- Keeps drips from a robot's neck and air vents off two live circuit boards.
- Datum: the deck's top, and the rear faces of two 40 mm pillars at 100 mm to each side of the middle. Slots up these faces take M6 nuts.
- Boards, 12 mm above the deck: one reaches from 30 mm ahead of the datum faces to 30 mm behind, 120 mm wide; the other from 35 to 145 mm behind, 170 mm wide.
- Leads pass down 114 mm to each side of the middle.
- Rear skin: inner radius about 215 mm at 55 mm over the deck and 220 mm at 43 mm, about an axis 50 mm ahead of the datum faces.
- A service panel's leads hang above, from 170 mm over the deck.
- No load but its own weight. 60 a year.

One sloping sheet can roof both boards if part of it passes between the pillars. I tilt it 30° down to the rear, so that water runs off behind the rear board, onto bare deck.

It is 3.04 mm aluminium, laser-cut, with two tabs bent up against the pillars. Each tab is 24 mm wide and takes one M6 screw. The shield goes in from behind and can be lifted out for work on the boards.

A tongue 154 mm wide reaches forward between the pillars, with 3 mm free at each side, and covers the front board. Behind the pillars the roof widens to 220 mm, just inside the leads. Its rear corners are cut off to follow the round skin. A gap between tongue and tabs lets the tabs bend without tearing the roof.

The part in build123d (millimetres):

```python
"""Drip shield. A roof over the power and charge boards, which sheds behind them. Its two tabs, on x = 0, hold it on the pillars' rear faces; z = 0 lies 128.6 mm above the deck's top, so the tabs' screws sit 149.6 mm above it."""

import math
from build123d import *

def tan(degrees):
    return math.tan(math.radians(degrees))


THICK, PLATE, SHEET, THIN = 6.35, 4.76, 3.04, 1.9
BEND_R = {THICK: 9, PLATE: 5, SHEET: 3.2, THIN: 2}
CLEAR = {2.5: 2.9, 3: 3.4, 4: 4.5, 5: 5.5, 6: 6.6, 8: 9, 12: 13}
SIDES = (-1, 1)  # left, right
PILLAR_Y = 100
SHIELD_SLOPE = 30
SHIELD_HALF = 110
SHIELD_TAB, SHIELD_TONGUE, SHIELD_REAR = (24, 32, 21), (45, 77, 12), (146, 171, 84)  # width, height, screw; length, half width, relief; corner, end, half width there


def facing(at, way, x=None):
    """A place at a point, its z axis along way."""
    return Plane(at, x_dir=x, z_dir=way).location


DOWN = (Align.CENTER, Align.CENTER, Align.MAX)
SHIELD_ROOF = Plane(Pos(SHEET / 2, 0) * Rot(0, SHIELD_SLOPE, 0))
SHIELD_SCREWS = [facing((SHEET, s * PILLAR_Y, SHIELD_TAB[2]), (1, 0, 0), (0, 0, 1)) for s in SIDES]


def holes(places, d, depth=None):
    """Holes from each place down its z axis; without a depth, through the piece."""
    with Locations(*places):
        if depth:
            Cylinder(d / 2, depth, align=DOWN, mode=Mode.SUBTRACT)
        else:
            Hole(d / 2)


(tab, height, _), (tongue, inner, relief), (corner, end, rear) = SHIELD_TAB, SHIELD_TONGUE, SHIELD_REAR
half = [(-tongue, inner), (relief, inner), (relief, SHIELD_HALF), (corner, SHIELD_HALF), (end, rear)]
r, turn = BEND_R[SHEET] + SHEET / 2, 90 - SHIELD_SLOPE
with BuildPart() as shield:
    with BuildSketch(Plane.XZ):
        with BuildLine():
            leg = Line((SHEET / 2, height), (SHEET / 2, r * tan(turn / 2)))
            bend = JernArc(leg @ 1, leg % 1, r, turn)
            PolarLine(bend @ 1, relief, -SHIELD_SLOPE)
        trace(line_width=SHEET)
    extrude(amount=SHIELD_HALF, both=True)
    Box(2 * height, 2 * (SHIELD_HALF - tab), 2 * height, mode=Mode.SUBTRACT)
    with BuildSketch(SHIELD_ROOF) as roof:
        Polygon(*[(x, -y) for x, y in half], *half[::-1], align=None)
        fillet(roof.vertices().filter_by(lambda v: abs(v.X - relief) > 1), 5)
    extrude(amount=SHEET / 2, both=True)
    holes(SHIELD_SCREWS, CLEAR[6], SHEET)

result = shield.part
```
